This arch stands across the deck of a tracked robot, with its top behind the water monitor. It carries the front of a tube rack and guards the waterway if the robot rolls over.

- Datum: the middle plane, at the height and station of the arch's feet; sizes in mm as (aft, sideways, up).
- The feet stand on two 32 mm deck rails that run fore and aft, at (0, ±389, 0).
- Lower rack rails and nose rails join it at (226, ±305.5, 259).
- Upper rack rails join it at (241, ±102, 504).
- Nothing may stand higher than 650.
- Worst load: the robot's weight, 7.3 kN, on the top.
- Heat, spray, falling debris.
- One per robot, 12 a year.

One bent tube runs from rail to rail without a joint at the top, where a roll-over hits. I use S355 steel, 32 × 2 mm, the same size as the deck rails, with four bends of 64 mm radius, twice the diameter. At 2 mm it welds to the rails' mild steel without preheating.

From the feet the legs rake aft to knees at (223, ±332, 214), then rise steeply inward to the top bar. The lower rails join 52 mm up the legs from the knees and brace them there.

The top bar is 320 mm between its corners. With 7.3 kN in the middle and the corners held, it would see 7300 × 320/8/1331 = 219 MPa. But the corners are bends in the same tube, and the legs are first held at the lower rails, 286 mm further down. So the corners take only (4/286)/(4/286 + 2/320) = 0.69 of that moment, and the middle sees 7300 × 320 × (1/4 − 0.69/8)/1331 = 287 MPa.

Mild steel yields at 235 MPa, so a top bar of it would yield under the robot's weight, at 22% over. That is why the tube is S355, which yields at 355 MPa, 24% above the 287. Even so the hoop depends on its rails; a roll-over test must confirm it.

Both ends are notched to 32.2 mm, so they sit round the deck rails for welding.

The part in build123d (millimetres):

```python
"""Hoop, of S355 tube: in mild steel its top bar would yield under the robot's weight.

Drawn in the robot's coordinates, with z from the floor: the brief's datum lies at (-215, 0, 816.1).
"""

import math
from functools import cache
from build123d import *

LEFT, RIGHT = SIDES = (-1, 1)
SKIN_T = 3
DECK_Z = 797
DECK_SLOPE = 6.8
KINK_X = 357
DECK_R = 4
TUBE_D, TUBE_WALL, TUBE_R, STRUT_D, NOTCH_PLAY, HORN = 32, 2, 64, 20, 0.2, 6
RIM_Y, RIM_H, RIM_JOINT_X, RIM_CORNER_X, RIM_TIP, RIM_AFT, RIM_R = 389, 19.1, 280, -258, (-618, 125), 572, 110
HOOP_FOOT_X, KNEE, APEX, RAIL_UP_LEG = -215, (8, 332, 1030), (26, 160, 1320), 52
NOSE_RAIL, NOSE_RAIL_LANDS = [(-279, 295, 1020), (-510, 200, 938)], 46
RACK_START = (150, 1085)
RACK_L = 795
RACK_R = 110
FIRST_BAR_X = 110
UPPER_Y, UPPER_RISE, UPPER_KINK_U = 102, 80, 250
POST_FOOT_U, POST_TOP_U, STANCHION_Y = 45, 280, 130
BRACE = (224, 266)


def tan(degrees):
    return math.tan(math.radians(degrees))


def point(frame, *at):
    return (frame * Pos(*at)).position


def flip(p, side=LEFT):
    p = Vector(p)
    return Vector(p.X, side * p.Y, p.Z)


def along(a, b, distance):
    return Vector(a) + (Vector(b) - Vector(a)).normalized() * distance


def at_x(a, b, x):
    a, b = Vector(a), Vector(b)
    return a + (b - a) * ((x - a.X) / (b.X - a.X))


DECK_TOP = DECK_Z + SKIN_T
AFT = Pos(KINK_X, 0, DECK_Z - DECK_R) * Rot(0, DECK_SLOPE, 0) * Pos(0, 0, DECK_R)  # underside of the deck behind its kink
RACK = Pos(RACK_START[0], 0, RACK_START[1]) * Rot(0, DECK_SLOPE, 0)
RIM_Z = DECK_Z + RIM_H
RIM_CORNER, RIM_NOSE, HOOP_FOOT = Vector(RIM_CORNER_X, RIM_Y, RIM_Z), Vector(*RIM_TIP, RIM_Z), Vector(HOOP_FOOT_X, RIM_Y, RIM_Z)
JUNCTION = along(KNEE, APEX, RAIL_UP_LEG)
RACK_Y = JUNCTION.Y
RACK_KINK, UPPER_START = point(RACK, 0, RACK_Y, 0), Vector(APEX[0], UPPER_Y, APEX[2])
LEG_WAY, AFT_WAY, ACROSS = Vector(APEX) - Vector(KNEE), point(RACK, 1, 0, 0) - RACK.position, Vector(0, 1, 0)
FIRST_BAR = at_x(JUNCTION, RACK_KINK, FIRST_BAR_X)


def outline(corners):
    """A face through corners (x, y); a third number rounds the corner or, if negative, chamfers it."""
    if sum(a[0] * b[1] - a[1] * b[0] for a, b in zip(corners, corners[1:] + corners[:1])) < 0:
        corners = corners[::-1]
    with BuildSketch() as sketch:
        Polygon(*[c[:2] for c in corners], align=None)
        for x, y, size in (c for c in corners if len(c) > 2 and c[2]):
            corner = sketch.vertices().sort_by_distance((x, y, 0))[0]
            fillet(corner, size) if size > 0 else chamfer(corner, -size)
    return sketch.sketch


def slab(shape, z0, z1, plane=Plane.XY, mode=Mode.ADD):
    """Extrudes a sketch, or a list of corners, from z0 to z1 over a plane."""
    shape = outline(shape) if isinstance(shape, list) else shape
    extrude(plane.offset(z0) * shape, amount=z1 - z0, dir=plane.z_dir, mode=mode)


def pins(spots, d, z0, z1, plane=Plane.XY, mode=Mode.ADD):
    with BuildSketch() as sketch:
        with Locations(*spots):
            Circle(d / 2)
    slab(sketch.sketch, z0, z1, plane, mode)


def holes(spots, d, z0=-50, z1=50, plane=Plane.XY):
    pins(spots, d, z0, z1, plane, Mode.SUBTRACT)


def tube_path(points, radii):
    """Straights and bends of a centre line: (start, end) or (start, middle, end)."""
    points, runs = [Vector(p) for p in points], []
    here = points[0]
    for a, p, b, r in zip(points, points[1:], points[2:], radii):
        u, v = (a - p).normalized(), (b - p).normalized()
        half = math.radians(u.get_angle(v)) / 2
        runs += [(here, p + u * (r / math.tan(half))), (p + u * (r / math.tan(half)), p + (u + v).normalized() * (r / math.sin(half) - r), p + v * (r / math.tan(half)))]
        here = runs[-1][-1]
    return runs + [(here, points[-1])]


def swept(runs, d, bore=0, mode=Mode.ADD):
    with BuildLine() as path:
        for run in runs:
            Line(*run) if len(run) == 2 else ThreePointArc(*run)
    with BuildSketch() as section:
        Circle(d / 2)
        if bore:
            Circle(bore / 2, mode=Mode.SUBTRACT)
    sweep(Plane(runs[0][0], z_dir=runs[0][1] - runs[0][0]) * section.sketch, path.line, mode=mode)


def cage_tube(points, ends=(None, None), d=TUBE_D, radii=None):
    """A tube of the cage: its corners, and for each end the way of the tube that it is notched to."""
    points = [Vector(p) for p in points]
    notches = [(points[k], Vector(way).normalized()) for k, way in zip((0, -1), ends) if way is not None]
    for k, inner, way in zip((0, -1), (1, -2), ends):
        if way is not None:
            points[k] = along(points[k], points[inner], HORN)
    return {"points": points, "notches": notches, "d": d, "radii": radii or [TUBE_R] * (len(points) - 2)}


def both_halves(points):
    return [flip(p) for p in points] + [Vector(p) for p in points[::-1]]


def handed(side, points, ends, d=TUBE_D):
    return cage_tube([flip(p, side) for p in points], [flip(way, side) for way in ends], d)


def lower_rail(side):
    return cage_tube([flip(p, side) for p in (JUNCTION, RACK_KINK, point(RACK, RACK_L, RACK_Y, 0), point(RACK, RACK_L, 0, 0))], (flip(LEG_WAY, side), None), radii=[TUBE_R, RACK_R])


def nose_rail(side):
    return handed(side, [JUNCTION, *NOSE_RAIL, along(RIM_NOSE, RIM_CORNER, NOSE_RAIL_LANDS)], (LEG_WAY, RIM_NOSE - RIM_CORNER))


RIM_KINK = at_x(point(AFT, 0, RIM_Y, RIM_H), point(AFT, 1, RIM_Y, RIM_H), point(AFT, 0, 0, RIM_H).X + (point(AFT, 0, 0, RIM_H).Z - RIM_Z) / tan(DECK_SLOPE))
POST_ENDS = [point(AFT, POST_FOOT_U, RIM_Y, RIM_H), point(RACK, POST_TOP_U, RACK_Y, 0)]
CAGE = {
    "front_rim": cage_tube(both_halves([(RIM_JOINT_X, RIM_Y, RIM_Z), RIM_CORNER, RIM_NOSE])),
    "rear_rim": cage_tube(both_halves([(RIM_JOINT_X, RIM_Y, RIM_Z), RIM_KINK, point(AFT, RIM_AFT, RIM_Y, RIM_H)]), radii=[TUBE_R, RIM_R, RIM_R, TUBE_R]),
    "hoop": cage_tube(both_halves([HOOP_FOOT, KNEE, APEX]), [(1, 0, 0)] * 2),
    "left_lower_rail": lower_rail(LEFT),
    "right_lower_rail": lower_rail(RIGHT),
    "upper_rail": cage_tube(both_halves([UPPER_START, *[point(RACK, u, RACK_Y, UPPER_RISE) for u in (UPPER_KINK_U, RACK_L)]]), [ACROSS] * 2, radii=[TUBE_R, RACK_R, RACK_R, TUBE_R]),
    "left_nose_rail": nose_rail(LEFT),
    "right_nose_rail": nose_rail(RIGHT),
    "cage_post": cage_tube(POST_ENDS, [AFT_WAY] * 2),
    "cross_bar": cage_tube(both_halves([(0, RACK_Y, 0)]), [(1, 0, 0)] * 2),
    "stanchion": cage_tube([(FIRST_BAR_X, STANCHION_Y, DECK_TOP), (FIRST_BAR_X, STANCHION_Y, FIRST_BAR.Z)], (None, ACROSS)),
    "rail_upright": cage_tube([(0, 0, 0), (0, 0, UPPER_RISE)], [(1, 0, 0)] * 2, STRUT_D),
    "rail_brace": cage_tube([(BRACE[0], 0, 0), (BRACE[1], 0, UPPER_RISE)], [(1, 0, 0)] * 2, STRUT_D),
}
NOTCH_HALF = 52


def notched_tube(name):
    tube = CAGE[name]
    with BuildPart() as piece:
        swept(tube_path(tube["points"], tube["radii"]), tube["d"], tube["d"] - 2 * TUBE_WALL)
        for at, way in tube["notches"]:
            holes([(0, 0)], TUBE_D + NOTCH_PLAY, -NOTCH_HALF, NOTCH_HALF, Plane(at, z_dir=way))
    return piece.part


@cache
def make_hoop():
    return notched_tube("hoop")


result = make_hoop()
```
